Background: in a plate sealer, a lead screw moves this part up and down, and a spring-loaded hot head hangs below it.

Datum: axis of the hot head; x right, y rearward.

- Two ball bushings, 21 mm in diameter, at (±38, 85), each with M4 screws 16 mm before and behind its axis.
- Lead nut, 10.2 mm body, at (0, 85), with M3 screws 8 mm before and behind.
- Four 6 mm posts at (±42, ±22) carry the head by their heads. Springs of 12 mm outside and 9.2 mm inside diameter push on the underside around them. The head gets hot and must be able to tilt.
- A 3 mm pin passes at (14, 0) to a switch on top, with M3 screws at (4.5, 11) and (23.5, 11).
- A flag on top has M3 screws at (−49, 114) and (−49, 121).
- Cables are tied near the rear.
- Free width: x = ±62.
- The springs push up with at most 150 N in all.
- 1,000 pieces a year.

The springs push 85 mm in front of the screw and bushings, so this is a short cantilever. Bores for bushings and nut must also be square and well placed. I mill it from 12 mm aluminium plate, 110 × 161 mm.

The weakest section runs through the bushing and nut bores, where 57.5 mm of width is left. There 150 N × 85 mm gives 12,750 × 6 / (57.5 × 12²) = 9 MPa. The plate bends by about 0.03 mm at the head, which the springs take up.

The post holes are 6.8 mm for 6 mm posts. That 0.4 mm all round lets the hot head spread and tilt without jamming, and still leaves the springs a seat. The pin has a 5 mm hole for the same reason.

The small screws go into threads in the plate, so no nuts are needed. One thread at the rear and one in the right edge take cable tie mounts.

CAD program (build123d, mm):

```python
"""Crosshead."""

from build123d import *

UP = (0, 0, 1)
RIGHT = (1, 0, 0)
UNDER = (Align.CENTER, Align.CENTER, Align.MAX)
CUT = Mode.SUBTRACT
PITCH = {2: 0.4, 3: 0.5, 4: 0.7, 5: 0.8}


def sides(*points):
    """The points, then their mirror images across the middle plane."""
    return [(s * x, *rest) for s in (1, -1) for x, *rest in points]


def corners(x, y, at=(0, 0)):
    return [(at[0] + u, at[1] + v) for u, v in sides((x, -y), (x, y))]


def facing(way, points):
    return [Location(Plane(p, z_dir=way)) for p in points]


def level(z, points, way=UP):
    return facing(way, [(x, y, z) for x, y in points])


plate_t = 12
blind_thread = 6
press_y = 60
rod_x = 38
rod_y = 145
crosshead_half = 55
crosshead_from = -34
crosshead_to = 127
reach = rod_y - press_y
posts = corners(42, 22)
tongue_x = -17
bushings = sides((rod_x, reach))
bushing_d = 21
nut_d = 10.5
post_hole = 6.8
bushing_screws, nut_screws = sides((rod_x, reach - 16), (rod_x, reach + 16)), [(0, reach - 8), (0, reach + 8)]
flag_holes, lift_flag = (8, 15), (-49, 106)
lift_flag_screws = [(lift_flag[0], lift_flag[1] + y) for y in flag_holes]
contact_at = (14, 0)
contact_hole = 5
contact_ear = 11
switch_holes = (-9.5, 9.5)
contact_switch_screws = [(contact_at[0] + u, contact_at[1] + contact_ear) for u in switch_holes]
crosshead_ties, crosshead_side_ties = [(tongue_x, 106.5)], facing(RIGHT, [(crosshead_half, 101.5, plate_t / 2)])


def holes(d, places, deep=None):
    with Locations(*places):
        Hole(d / 2) if deep is None else Cylinder(d / 2, deep, align=UNDER, mode=CUT)


def tapped(size, deep, places):
    """Blind threads, drilled three pitches deeper."""
    holes(size, places, deep)
    holes(size - PITCH[size], places, deep + 3 * PITCH[size])


with BuildPart() as crosshead:
    with BuildSketch(), Locations((0, (crosshead_from + crosshead_to) / 2)):
        RectangleRounded(2 * crosshead_half, crosshead_to - crosshead_from, 5)
    extrude(amount=plate_t)
    holes(post_hole, level(0, posts))
    holes(bushing_d, level(0, bushings))
    holes(nut_d, level(0, [(0, reach)]))
    holes(contact_hole, level(0, [contact_at]))
    holes(4, level(0, bushing_screws))
    holes(3, level(0, nut_screws + lift_flag_screws + contact_switch_screws + crosshead_ties))
    tapped(3, blind_thread, crosshead_side_ties)

result = crosshead.part
```
